The right-hand truck of a gantry cutting machine carries a stepper motor that needs a hood against sparks and dust, yet must stay cool.

Datum: truck plate's underside, on the rail's centreline and the beam's middle; x outboard, y along the rail, z up.
- The plate is 12 mm thick and spans x -33 (-85 under the beam) to 143, y -208.8 to 298.8. Its two end edges have M4 threads at x 0 and 110, z 6.
- The motor's top is at z 128.
- The beam enters from inboard: y -115 to 115, z 32 to 112, ending at x 20. A switch on its rear side reaches y 153 and x -34.5.
- A drag chain, 89 mm wide and centred on y -3, comes down to z 114 and reaches x 36.
- It must lift off upwards for service.
- 120 a year.

One sheet, folded down on four sides, makes the hood. I choose 1.2 mm DC01, punched on the turret press because the same set-up forms the louvres, then folded and powder-coated. The corners stay open, which saves welding.

Outside it measures 180 x 510 x 140 mm. The top's inner face is 10.8 mm above the motor. The walls reach down over the plate's edge, where two screws in each end hold the hood, so it lifts straight off.

The inboard wall is cut away from y -119 to 155. That clears the beam's front by 4 mm and the switch by 2 mm. A slot in the top, 100 mm wide and running out to x 65, lets the chain dip in with 5.5 mm on each side and 29 mm ahead of it.

Each end has four louvres, 100 mm long and raised 6 mm. Air passes along the motor, and the hoods open downwards so that falling sparks stay out.

The model, in build123d:

```python
"""Right cover."""

import math
from collections import namedtuple
from functools import cache
from build123d import *

UP = (0, 0, 1)
RIGHT = (1, 0, 0)
BACK = (0, 1, 0)
FRONT = (0, -1, 0)
UNDER = (Align.CENTER, Align.CENTER, Align.MAX)
G14, G38, G18 = 13.157, 16.662, 9.728
PITCH = {2: 0.4, 3: 0.5, 4: 0.7, 5: 0.8, 6: 1, 8: 1.25, 10: 1.5, 12: 1.75, 14: 2, 16: 2, G14: 1.337, G38: 1.337, G18: 0.907}
TAP_DRILL = {2: 1.6, 3: 2.5, 4: 3.3, 5: 4.2, 6: 5, 8: 6.8, 10: 8.5, 12: 10.2, 14: 12, 16: 14, G14: 11.8, G38: 15.25, G18: 8.6}
CLEARANCE = {2: 2.4, 3: 3.4, 4: 4.5, 5: 5.5, 6: 6.6, 8: 9, 10: 10.5}
SUNK_HEAD, DRILL_POINT = 2.24, 0.3  # per diameter: an ISO 10642 head, a 118 degree point
LEAD_IN = 0.5  # the chamfer at the mouth of each fit
EDGE_BREAK = 0.25  # dressed by hand on the cut edges of sheets and sections that are too large to tumble
Holes = namedtuple("Holes", "kind size depth way points blind", defaults=[False])


def grid(xs, ys, zs):
    return [(x, y, z) for x in xs for y in ys for z in zs]


def pair(half, middle=0):
    return [middle - half, middle + half]


def row(count, pitch, middle=0):
    return [middle + (k - (count - 1) / 2) * pitch for k in range(count)]


PLATE_T = 12
COVER_X, COVER_Y, COVER_H, COVER_T = (-35, 145), (-210, 300), 140, 1.2
COVER_NOTCH, COVER_SLOT, COVER_GATE, COVER_SCREW_XS = (-119, 155), (65, 50), (-60, 55, 100), (0, 110)
COVER_LOUVRE, COVER_LOUVRE_ZS = (100, 16, 6), row(4, 22, 80)
TRAY_Y = -3


def cover_holes(s, kind, depth, inset):
    return [Holes(kind, 4, depth, way, grid([s * x for x in COVER_SCREW_XS], [y + inset * way[1]], [PLATE_T / 2]), kind == "tap")
            for y, way in zip(COVER_Y, (BACK, FRONT))]


def reamer_drill(d):
    """The stock drill that leaves a reamer 0.1 to 0.2 mm."""
    return (math.ceil(round(10 * d, 3)) - 2) / 10


def pilot_depth(holes):
    """How far the drill goes into a blind hole at its full diameter."""
    return holes.depth + (3 * PITCH[holes.size] if holes.kind == "tap" else 1 if holes.kind == "ream" else 0)


def drill(*sets):
    """Cuts sets of holes into the part that is being built."""
    for h in sets:
        d = CLEARANCE[h.size] if h.kind in ("clear", "sunk") else h.size
        with Locations(*[Plane(p, z_dir=-Vector(h.way)) for p in h.points]):
            Cylinder(d / 2, h.depth, align=UNDER, mode=Mode.SUBTRACT)
            if h.kind == "sunk":
                Cone(d / 2, SUNK_HEAD * h.size / 2, (SUNK_HEAD * h.size - d) / 2, align=UNDER, mode=Mode.SUBTRACT)
            if h.kind in ("ream", "bore", "mouth"):
                Cone(d / 2, d / 2 + LEAD_IN, LEAD_IN, align=UNDER, mode=Mode.SUBTRACT)
            if h.blind and h.kind not in ("seat", "bore"):
                core = {"tap": TAP_DRILL.get(h.size), "ream": reamer_drill(d), "drill": d}[h.kind]
                Cylinder(core / 2, pilot_depth(h), align=UNDER, mode=Mode.SUBTRACT)
                with Locations((0, 0, -pilot_depth(h))):
                    Cone(0, core / 2, DRILL_POINT * core, align=UNDER, mode=Mode.SUBTRACT)


def break_edges(part, t):
    """Chamfers both sides of each cut face of the sheet that is being built."""
    across = lambda edge: abs(edge.length - t) < 1e-3
    cut_faces = [face for face in part.faces() if any(map(across, face.edges()))]
    chamfer([edge for face in cut_faces for edge in face.edges() if not across(edge)], EDGE_BREAK)


def outline(*corners, r=0):
    """A closed sketch through (x, y) or (x, y, radius)."""
    with BuildSketch() as sketch:
        Polygon(*[c[:2] for c in corners], align=None)
        for c in corners:
            if radius := (c[2] if len(c) > 2 else r):
                fillet(sketch.vertices().sort_by_distance((c[0], c[1], 0))[0], radius)
    return sketch.sketch


def folded(t, *line):
    """The section of a sheet of thickness t along a middle line, bent at an inside radius of t."""
    pts = [Vector(p) for p in line]
    ways = [(b - a).normalized() for a, b in zip(pts, pts[1:])]
    sides = {1: [], -1: []}
    for p, a, b in zip(pts, [ways[0], *ways], [*ways, ways[-1]]):
        turn, out = a.cross(b).Z, Vector(-a.Y - b.Y, a.X + b.X) / (1 + a.dot(b))
        for s, side in sides.items():
            q = p + out * (s * t / 2)
            side.append((q.X, q.Y, 0 if abs(turn) < 1e-6 else t if s * turn > 0 else 2 * t))
    return outline(*sides[1], *sides[-1][::-1])


def channel(t, xs, floor, rim):
    """A folded U, by its outside sizes."""
    mid = floor + math.copysign(t / 2, rim - floor)
    return folded(t, (xs[0] + t / 2, rim), (xs[0] + t / 2, mid), (xs[1] - t / 2, mid), (xs[1] - t / 2, rim))


def along_x(section, x0, x1, mode=Mode.ADD):
    extrude(Plane.YZ.offset(x0) * section, x1 - x0, dir=RIGHT, mode=mode)


def along_y(section, y0, y1, mode=Mode.ADD):
    extrude(Plane.XZ.offset(-y0) * section, y1 - y0, dir=BACK, mode=mode)


def block(xs, ys, zs, mode=Mode.ADD):
    with Locations((sum(xs) / 2, sum(ys) / 2, sum(zs) / 2)):
        Box(abs(xs[1] - xs[0]), abs(ys[1] - ys[0]), abs(zs[1] - zs[0]), mode=mode)


def louvres(size, t, places):
    """Lances and raises hoods in a wall; each place lies on its outside, and the hoods open toward its -y."""
    length, width, high = size
    with BuildPart() as hood:
        along_x(outline((-width / 2, 0), (width / 2, 0), (-width / 2, high)), -length / 2, length / 2)
        along_y(outline((-length / 2, 0), (length / 2, 0), (length / 2 - high, high), (high - length / 2, high)), -width, width, Mode.INTERSECT)
        hollow = hood.part
        chamfer(hood.faces().sort_by(Axis.Y)[0].edges().sort_by(Axis.Z)[1:], EDGE_BREAK)
    add([at * hood.part for at in places])
    add([at * Pos(0, 0, -t) * hollow for at in places], mode=Mode.SUBTRACT)


def wall_place(at, out):
    return Location(Plane(at, x_dir=Vector(UP).cross(Vector(out)), z_dir=out))


def cover_louvres(s):
    return [wall_place((s * sum(COVER_X) / 2, y, z), out) for y, out in zip(COVER_Y, (FRONT, BACK)) for z in COVER_LOUVRE_ZS]


def cover_channel(s, ends, dressed):
    """The cover's top with its two ends, or with its two sides."""
    xs, bend = sorted(s * x for x in COVER_X), 2 * COVER_T
    with BuildPart() as walls:
        if ends:
            along_x(channel(COVER_T, COVER_Y, COVER_H, 0), xs[0] + bend, xs[1] - bend)
        else:
            along_y(channel(COVER_T, xs, COVER_H, 0), COVER_Y[0] + bend, COVER_Y[1] - bend)
        block((s * COVER_X[0], s * (COVER_X[0] + 2 * bend)), COVER_NOTCH, (0, COVER_H), Mode.SUBTRACT)
        if s > 0:  # the cross chain's loop runs into this slot
            block((COVER_X[0], COVER_SLOT[0]), pair(COVER_SLOT[1], TRAY_Y), (0, COVER_H), Mode.SUBTRACT)
        else:  # cables and hoses come in here
            block(pair(bend, -COVER_X[1]), COVER_GATE[:2], (0, COVER_GATE[2]), Mode.SUBTRACT)
        if dressed:
            break_edges(walls, COVER_T)
    return walls.part


def truck_cover(s, vents=True, dressed=True):
    with BuildPart() as cover:
        add([cover_channel(s, ends, dressed) for ends in (False, True)])
        drill(*cover_holes(s, "clear", COVER_T, 0))
        if vents:
            louvres(COVER_LOUVRE, COVER_T, cover_louvres(s))
    return cover.part


@cache
def make_right_cover():
    return truck_cover(1)


result = make_right_cover()
```
